What closes the rear of the wardrobe's lower drawer box is yours to design. The two sides are 266 high, with inner faces 362.1 apart. Each has a dado over its full height, 6 deep, between 6.9 and 15.1 from its rear end. Finish flush with those ends.

The drawer's 6 mm bottom has its underside 10 above the lower edge, and its rear edge stops 10.25 short of the sides' rear ends. It needs holding along that edge.

The worst it sees is a slammed drawer that throws its load backwards; reckon on 200 N spread over the board. Clothes lie against it, and the air varies from 45 to 70% humidity. Our boards go up to 200 wide. One a wardrobe makes 100 a year.

The same teak as a solid box side lets the back swell and shrink in height along with its neighbours, so I use teak, 15 thick and the full 266 high. That takes two boards glued edge to edge.

Each end has a tongue 8 thick and 5.8 long, flush with the inside face, for the 8.2 × 6 dado. The shoulder outside it butts against the side and hides the tongue from behind. Glue holds it.

Along the inside a groove 6.2 wide and 5 deep takes the bottom. It runs out through both tongues, where the sides cover it, so it needs no stops.

A slam bends the board by 200 × 362 / 8 = 9,050 N·mm. Over 266 × 15² / 6 that is 0.9 N/mm², very little for teak along the grain. The back is sawn and routed, and stays bare to keep oil off the clothes.

CAD program (CadQuery, mm):

```python
"""Lower drawer back: x from its middle, y from its inside face toward the rear, z from its lower edge."""

import cadquery as cq

FIT = 0.2
THIN_T = 6
WIDTH = 1150
PLINTH_H = 95
FLOOR_T = 25
POST_W = 45
DIVIDER_T = 25
OPEN = WIDTH / 2 - POST_W
DECK = PLINTH_H + FLOOR_T
CAP_Z = 640
CAP_T = 18
BAY_W = OPEN - DIVIDER_T / 2
FILLER_W, FINGER_GAP, UPPER_H, CAP_GAP, FLOOR_GAP = 35, 18, 173, 3, 12
WIDE_FILLER_W = 65
BOX_T = 15
BOX_Z = 10
BOX_DROP = 20
BOTTOM_Z = 10
BOTTOM_IN = 5
JOINT_TONGUE, DADO = 8, 6  # dado and rabbet corners
SLIDE_T = 12.7
BOX_W = BAY_W - WIDE_FILLER_W - FILLER_W - 2 * SLIDE_T
DRAWER_Z = (DECK + FLOOR_GAP, CAP_Z - CAP_T - CAP_GAP - UPPER_H)
FRONT_H = (DRAWER_Z[1] - FINGER_GAP - DRAWER_Z[0], UPPER_H)
BOX_H = [height - BOX_Z - BOX_DROP for height in FRONT_H]
JOINT_X = BOX_W / 2 - BOX_T + DADO - FIT  # the tongues' tips


upper = False

tongues = cq.Workplane("XY").box(
    2 * JOINT_X, JOINT_TONGUE, BOX_H[upper], centered=(True, False, False)
)

bottom_groove = (
    cq.Workplane("XY", origin=(0, 0, BOTTOM_Z + THIN_T / 2))
    .box(BOX_W, BOTTOM_IN, THIN_T + FIT, centered=(True, False, True))
)

end = (
    cq.Workplane("XY")
    .box(BOX_W - 2 * BOX_T, BOX_T, BOX_H[upper], centered=(True, False, False))
    .union(tongues)
    .cut(bottom_groove)
)

result = end
```
